Pressurised oil has to pass up through the steel cover plate of a lubrication pump, from a copper tube in the tank to a brass outlet block on top. The part you design makes that passage and also pulls the block down onto the plate.

Take the plate's underside as datum.
- Plate: 2.5 mm thick, hole 8.5 mm.
- Outlet block: stands on the plate over the hole, with an M8 x 1 thread in its foot, 8.5 mm deep. It cannot turn.
- Tube: 6 mm outside, coming straight up and ending 3 mm below the datum. A bought nut, M10 x 1 with 7.5 mm of thread, presses a sleeve 8 mm across with 60 degree cones.

Working pressure is 15 bar, 21 at most. The joint must hold while the tube nut is tightened and while a spanner works on the block above. Oil splash below, 4,000 pieces a year.

A hexagon with a stud on one end and a tube port in the other can be screwed in from below, and its shoulder clamps the plate against the block. I turn it from 14 mm hexagon brass. The flats cover the 8.5 mm hole by 2.75 mm all round, and give the second spanner a hold while the tube nut is tightened.

The M8 x 1 stud is 9.5 mm long: 2.5 mm for the plate and 7 mm in the block, 1.5 mm short of the end of its thread, so the shoulder seats first. The thread relief is 1.5 mm long and stays within the plate. It is the weakest section, 6.6 mm across with a 3 mm bore, which leaves 27 mm2; even 3 kN of clamping makes only 110 MPa.

The hexagon is 16 mm long and takes the nut's thread, the 60 degree cone and a 13 mm deep socket, on whose floor the tube stands. Sealant in the M8 thread keeps the oil in.

The part in build123d (millimetres):

```python
"""Bulkhead union, drawn upside down: z = 0 is the plate's underside and +z points down into the tank."""

import math
from build123d import *

POINT = math.tan(math.radians(31))  # height of a 118 degree drill point for each mm of radius
DOWN = (Align.CENTER, Align.CENTER, Align.MAX)
RELIEF_W, RELIEF_DEPTH = 1.5, 0.7  # thread relief; its depth in pitches
PLATE_T = 2.5
SEAT_D = 3
HEX = 14
PORT_D = 10
PORT_PITCH = 1
FITTING_L = 16
SOCKET_D, TUBE_THREAD, TUBE_DRILL, SOCKET_L = 6.1, 7.5, 9, 13  # M10 x 1 compression port for 6 mm tube
CONE_D, CONE_ANGLE = 8.2, 60  # seat, sleeve and nut have the same cone
CONE_RUN = 0.5 / math.tan(math.radians(CONE_ANGLE / 2))  # length for each mm of diameter
CONE_TOP = TUBE_DRILL + POINT * (PORT_D - PORT_PITCH - CONE_D) / 2
CONE_END = CONE_TOP + CONE_RUN * (CONE_D - SOCKET_D)
UNION_D, UNION_STUD = 8, PLATE_T + 7  # M8 x 1, sealed and locked with thread sealant


def turned(*points):
    """A solid of revolution about z from (radius, height) corners."""
    with BuildPart() as solid:
        with BuildSketch(Plane.XZ):
            Polygon(*points, align=None)
        revolve(axis=Axis.Z)
    return solid.part


def drilled(d, depth):
    """A drilled hole with its point, from z = 0 downward."""
    return turned((0, 0), (d / 2, 0), (d / 2, -depth), (0, -depth - POINT * d / 2))


def tapped(d, pitch, depth, drill_depth):
    r = (d - pitch) / 2
    return turned((0, 0), (d / 2, 0), (d / 2, -depth), (r, -depth), (r, -drill_depth), (0, -drill_depth - POINT * r))


def tube_port():
    """Compression port: thread for the nut, cone for the sleeve, socket for the tube."""
    with BuildPart() as port:
        add(tapped(PORT_D, PORT_PITCH, TUBE_THREAD, TUBE_DRILL))
        add(turned((0, -CONE_TOP), (CONE_D / 2, -CONE_TOP), (SOCKET_D / 2, -CONE_END), (0, -CONE_END)))
        add(drilled(SOCKET_D, SOCKET_L))
    return port.part


def stud(d, length, pitch=1):
    """A male thread from z = 0 downward, with its relief and chamfer."""
    r, root = d / 2, d / 2 - RELIEF_DEPTH * pitch
    return turned((0, 0), (root, 0), (root, -RELIEF_W), (r, -RELIEF_W), (r, r - root - length), (root, -length), (0, -length))


def hexagon(flats, height, bore=0):
    with BuildPart() as prism:
        with BuildSketch():
            RegularPolygon(flats / 2, 6, major_radius=False)
            if bore:
                Circle(bore / 2, mode=Mode.SUBTRACT)
        extrude(amount=height)
    return prism.part


with BuildPart() as union:
    add(hexagon(HEX, FITTING_L))
    add(stud(UNION_D, UNION_STUD))
    with Locations((0, 0, FITTING_L)):
        add(tube_port(), mode=Mode.SUBTRACT)
        Cylinder(SEAT_D / 2, FITTING_L + UNION_STUD, align=DOWN, mode=Mode.SUBTRACT)

result = union.part
```
